This part houses three circuit boards and carries the moving head of a drone's camera gimbal, 1,500 a year. In millimetres from the yaw axis at its underside (x right, y back), it meets four rubber dampers, grooved for a 1.3 plate with Ø3.4 holes, at ±20.3/−20.3 and ±19.4/20.3, plate underside z 1.6; a motor spigot Ø19.2 up to z 2.1, with M1.4 screws from above at 3.25/±5.63; boards from z 4.5 on M1.4 screws at ±13.1/±11.4; and at z 13.1 a 32.6 × 40 lid, front edge y −21.5, with Ø2.6 spigots and M1.4 screws from below at ±13.3/−15.8 and ±13.7/15.8. Sockets (centre/width) stand from z 9.6 behind at x 4.4/7 and −4.6/6, left at y 6.3/5, −0.6/5 and −6.9/4, right at 5.6/5, and from z 10.2 right at −4.5/6.5; the head passes on 20 N, 36 below the underside.

The box needs thin walls, accurate seats and openings on three sides, so I mill it from 6061-T6 and anodise it. The side and rear walls are 0.8 mm thick, and the room's corners are rounded for a small cutter.

The head's push puts about 20 × 38 = 760 N·mm on the motor seat. A Ø20.8 mm boss surrounds the spigot there and leaves 0.9 mm between the spigot's face and the screw heads. A window inside the boss lets the motor's encoder and cables through, between two lugs for the screws.

Solid columns in the corners take the lid screws. Their heads are sunk to z 9.5, which leaves 2.9 mm of metal between them and the recesses for the lid's spigots. The socket openings run up to the seam, so boards with sockets fitted drop straight in.

Wedge-shaped tabs, 1.3 mm thick, reach out to the dampers. The front wall slopes out 3 mm to meet the lid's edge, and the belly tapers inwards below the tabs.

The part in FreeCAD (millimetres):

```python
"""Box."""

import math
import FreeCAD as App
import Part
from FreeCAD import Vector

YAW_AT = 39
THREAD = 1.4
CORE = 1.1
CLEAR = 1.6
HEAD_SEAT = 2.8
TAP_RUNOUT = 0.7  # drilled under a blind thread
MOUNT_R = 6.5
MOUNT_ANGLES = (60, -60)
LUG_W = 3.2
WINDOW_R = 8.45
BOX_Z = 45.7
SEAM_Z = 58.8
BOX_X, BOX_CORNER, WALL = 16.3, 2.3, 0.8
BOX_Y, OVERHANG = 18.5, 3
BELLY_IN, TAB_Z, TAB_T, TAB_R, TAB_FRONT_X, TAB_SIDE_Y = 2.9, 47.3, 1.3, 3.9, 10.9, 12.5
BROW_LOW_Z, BROW_TOP_Z = 55.9, 58.1
FLOOR_Z, SUMP_Z, SUMP, MOTOR_BOSS_R, MOTOR_BOSS_Z = 47.4, 46.5, (13.5, 15.7), 10.4, 48.7
LID_SCREW_FRONT, LID_SCREW_REAR = (13.3, -15.8), (13.7, 15.8)  # they differ, so that the lid seats one way round only
LID_SCREW_SEAT_Z, COLUMN = 55.2, (11.3, 13.8)
SPIGOT_D = 2.6
SPIGOT_H = 0.5
FLANGE_SPIGOT_D, FLANGE_WEB_TOP = 19.2, 8.8
DAMPER_FRONT, DAMPER_REAR = (20.3, -20.3), (19.4, 20.3)
DAMPER_NECK_D = 3.4
BOARD_T, STACK_Z, STACK_GAP, STACK_SCREW, STACK_BOSS_R = 0.8, 50.2, 3.5, (13.1, 11.4), 1.6
STACK_THREAD = 3.1
BOARD_GAP = 0.3
PORT_PLAY = 0.2
PORTS = {"Power": (5, 180, -4.4), "Ethernet": (4, 180, 4.6), "Serial 1": (3, 270, -6.3), "Serial 2": (3, 270, 0.6),
         "S.BUS": (2, 270, 6.9), "USB": (3, 90, 5.6)}  # contacts, which wall (0 is the front), place along it
HDMI = (6.5, 7.5, 2.9)
HDMI_ALONG = -4.5
BOARD_X, BOARD_Y = BOX_X - WALL - BOARD_GAP, BOX_Y - WALL - BOARD_GAP
PORTS_Z, VIDEO_Z = (STACK_Z + n * (BOARD_T + STACK_GAP) for n in (1, 2))
LID_FRONT = -BOX_Y - OVERHANG
ORIGIN, UP = Vector(0, 0, 0), Vector(0, 0, 1)


def polar(radius, angle):
    return radius * math.cos(math.radians(angle)), radius * math.sin(math.radians(angle))


def corners(x, y):
    return [(sx * x, sy * y) for sx in (-1, 1) for sy in (-1, 1)]


def both_sides(*spots):
    return [(side * x, y) for x, y in spots for side in (-1, 1)]


MOUNT_SPOTS = [polar(MOUNT_R, angle) for angle in MOUNT_ANGLES]
DAMPER_SPOTS, LID_SPOTS = both_sides(DAMPER_FRONT, DAMPER_REAR), both_sides(LID_SCREW_FRONT, LID_SCREW_REAR)


def polygon(points):
    return Part.makePolygon(points + points[:1])


def prism(outline, low, high):
    """Extrudes a flat outline between two heights."""
    face = Part.Face(outline)
    face.translate(Vector(0, 0, low - BOX_Z))
    return face.extrude(Vector(0, 0, high - low))


def discs(diameter, spots, low, high):
    return [Part.makeCylinder(diameter / 2, high - low, Vector(x, y, low - BOX_Z)) for x, y in spots]


def rounded(points):
    """A closed outline of square corners, each given as (x, y, radius)."""
    arcs = []
    for i, (x, y, r) in enumerate(points):
        corner = Vector(x, y, 0)
        before = (Vector(*points[i - 1][:2], 0) - corner).normalize()
        after = (Vector(*points[(i + 1) % len(points)][:2], 0) - corner).normalize()
        middle = corner + (before + after) * (r * (1 - math.sqrt(0.5)))
        arcs.append((corner + before * r, middle, corner + after * r))
    edges = []
    for i, arc in enumerate(arcs):
        edges.append(Part.LineSegment(arcs[i - 1][2], arc[0]).toShape())
        edges.append(Part.Arc(*arc).toShape())
    return Part.Wire(edges)


def oblong(width, length, radius):
    x, y = width / 2, length / 2
    return rounded([(-x, -y, radius), (x, -y, radius), (x, y, radius), (-x, y, radius)])


def seat(diameter, depth, lead_in):
    """A round seat with a lead-in chamfer at its mouth."""
    r = diameter / 2
    points = [(0, depth), (r, depth), (r, lead_in), (r + lead_in, 0), (0, 0)]
    section = Part.Face(polygon([Vector(x, 0, z) for x, z in points]))
    return section.revolve(ORIGIN, UP, 360)


def octagon(half_width, front, back, corner):
    x = half_width
    points = [(corner - x, front), (x - corner, front), (x, front + corner), (x, back - corner),
              (x - corner, back), (corner - x, back), (-x, back - corner), (-x, front + corner)]
    return polygon([Vector(px, py, 0) for px, py in points])


def cross(half_x, half_y, notch_x, notch_y, outer_r, inner_r):
    """A rectangle whose corners are notched, for screw columns."""
    return rounded([
        (half_x, -notch_y, outer_r), (half_x, notch_y, outer_r), (notch_x, notch_y, inner_r),
        (notch_x, half_y, outer_r), (-notch_x, half_y, outer_r), (-notch_x, notch_y, inner_r),
        (-half_x, notch_y, outer_r), (-half_x, -notch_y, outer_r), (-notch_x, -notch_y, inner_r),
        (-notch_x, -half_y, outer_r), (notch_x, -half_y, outer_r), (notch_x, -notch_y, inner_r)])


def motor_window(height):
    """The opening behind a motor, with two lugs for its screws."""
    window = Part.makeCylinder(WINDOW_R, height)
    for angle in MOUNT_ANGLES:
        lug = Part.makeBox(4, LUG_W, height, Vector(MOUNT_R, -LUG_W / 2, 0))
        lug = lug.fuse(Part.makeCylinder(LUG_W / 2, height, Vector(MOUNT_R, 0, 0))).removeSplitter()
        lug.rotate(ORIGIN, UP, angle)
        window = window.cut(lug)
    edges = []
    for e in window.Edges:
        c = e.CenterOfMass
        if isinstance(e.Curve, Part.Line) and abs(c.y) > 0.5 and abs(math.hypot(c.x, c.y) - WINDOW_R) < 1e-4:
            edges.append(e)
    return window.makeFillet(1.05, edges)


def tab_outline(spot):
    """A wedge from the box's corner to the eye of a damper."""
    (x, y), sx, sy = spot, math.copysign(1, spot[0]), math.copysign(1, spot[1])
    roots = [(sx * TAB_FRONT_X, sy * BOX_Y), (sx * BOX_X, sy * TAB_SIDE_Y)]
    touches = []
    for (px, py), side in zip(roots, (1, -1)):
        angle = math.atan2(py - y, px - x) - side * sx * sy * math.acos(TAB_R / math.hypot(px - x, py - y))
        touches.append(Vector(x + TAB_R * math.cos(angle), y + TAB_R * math.sin(angle), 0))
    sides = Part.makePolygon([touches[0]] + [Vector(px, py, 0) for px, py in roots] + [touches[1]])
    eye = Part.Arc(touches[1], Vector(x + sx * TAB_R * 0.6, y + sy * TAB_R * 0.8, 0), touches[0])
    return Part.Wire(sides.Edges + [eye.toShape()])


body = octagon(BOX_X, -BOX_Y, BOX_Y, BOX_CORNER)
brow_end_z = BROW_LOW_Z - (BROW_TOP_Z - BROW_LOW_Z)
box = prism(octagon(BOX_X, LID_FRONT, BOX_Y, BOX_CORNER), brow_end_z, SEAM_Z)
brow = [(LID_FRONT, BROW_TOP_Z - BOX_Z), (OVERHANG - BOX_Y, brow_end_z - BOX_Z), (LID_FRONT, brow_end_z - BOX_Z)]
brow_face = Part.Face(polygon([Vector(-BOX_X, y, z) for y, z in brow]))
box = box.cut(brow_face.extrude(Vector(2 * BOX_X, 0, 0)))
box = box.fuse(prism(body, TAB_Z, SEAM_Z)).removeSplitter()
belly = octagon(BOX_X - BELLY_IN, BELLY_IN - BOX_Y, BOX_Y - BELLY_IN, BOX_CORNER)
box = box.fuse(Part.makeLoft([belly, body.translated(Vector(0, 0, TAB_Z - BOX_Z))], True, True)).removeSplitter()
for spot in DAMPER_SPOTS:
    box = box.fuse(prism(tab_outline(spot), TAB_Z, TAB_Z + TAB_T)).removeSplitter()
box = box.cut(discs(DAMPER_NECK_D, DAMPER_SPOTS, TAB_Z, TAB_Z + TAB_T))

# room for the boards, and lower down between their bosses
box = box.cut(prism(cross(BOX_X - WALL, BOX_Y - WALL, *COLUMN, 1.55, 1.5), STACK_Z, SEAM_Z))
boss_corner = [size - STACK_BOSS_R for size in STACK_SCREW]
box = box.cut(prism(cross(BOX_X - WALL, BOX_Y - WALL, COLUMN[0], boss_corner[1], 1.55, 1.5), FLOOR_Z, STACK_Z))
for half_x, half_y in ((SUMP[0], boss_corner[1]), (COLUMN[0], SUMP[1])):
    box = box.cut(prism(oblong(2 * half_x, 2 * half_y, 1.55), SUMP_Z, FLOOR_Z))
for diameter, depth in ((THREAD, STACK_THREAD), (CORE, STACK_THREAD + TAP_RUNOUT)):
    box = box.cut(discs(diameter, corners(*STACK_SCREW), STACK_Z - depth, STACK_Z))
box = box.removeSplitter()

# seat of the yaw motor
box = box.fuse(discs(2 * MOTOR_BOSS_R, [(0, 0)], SUMP_Z, MOTOR_BOSS_Z)[0]).removeSplitter()
box = box.cut(seat(FLANGE_SPIGOT_D, FLANGE_WEB_TOP + YAW_AT - BOX_Z, 0.2))
box = box.cut(motor_window(MOTOR_BOSS_Z - BOX_Z))
box = box.cut(discs(CLEAR, MOUNT_SPOTS, BOX_Z, MOTOR_BOSS_Z))

# the lid's screws go in from below
box = box.cut(discs(CLEAR, LID_SPOTS, BOX_Z, SEAM_Z))
box = box.cut(discs(HEAD_SEAT, LID_SPOTS, BOX_Z, LID_SCREW_SEAT_Z))
box = box.cut(discs(SPIGOT_D + 0.2, LID_SPOTS, SEAM_Z - SPIGOT_H - 0.2, SEAM_Z))

# the ports open under the seam
openings = [(pins + 2, wall, along, PORTS_Z + BOARD_T) for pins, wall, along in PORTS.values()]
for width, wall, along, sill in openings + [(HDMI[0], 90, HDMI_ALONG, VIDEO_Z - HDMI[2])]:
    reach = BOARD_X if wall % 180 else BOARD_Y
    opening = Part.makeBox(width + 2 * PORT_PLAY, 4 * WALL, SEAM_Z - BOX_Z,
                           Vector(along - width / 2 - PORT_PLAY, -reach - 2 * WALL, sill - PORT_PLAY - BOX_Z))
    opening.rotate(ORIGIN, UP, wall)
    box = box.cut(opening)

result = box.removeSplitter()
Part.show(result)
```
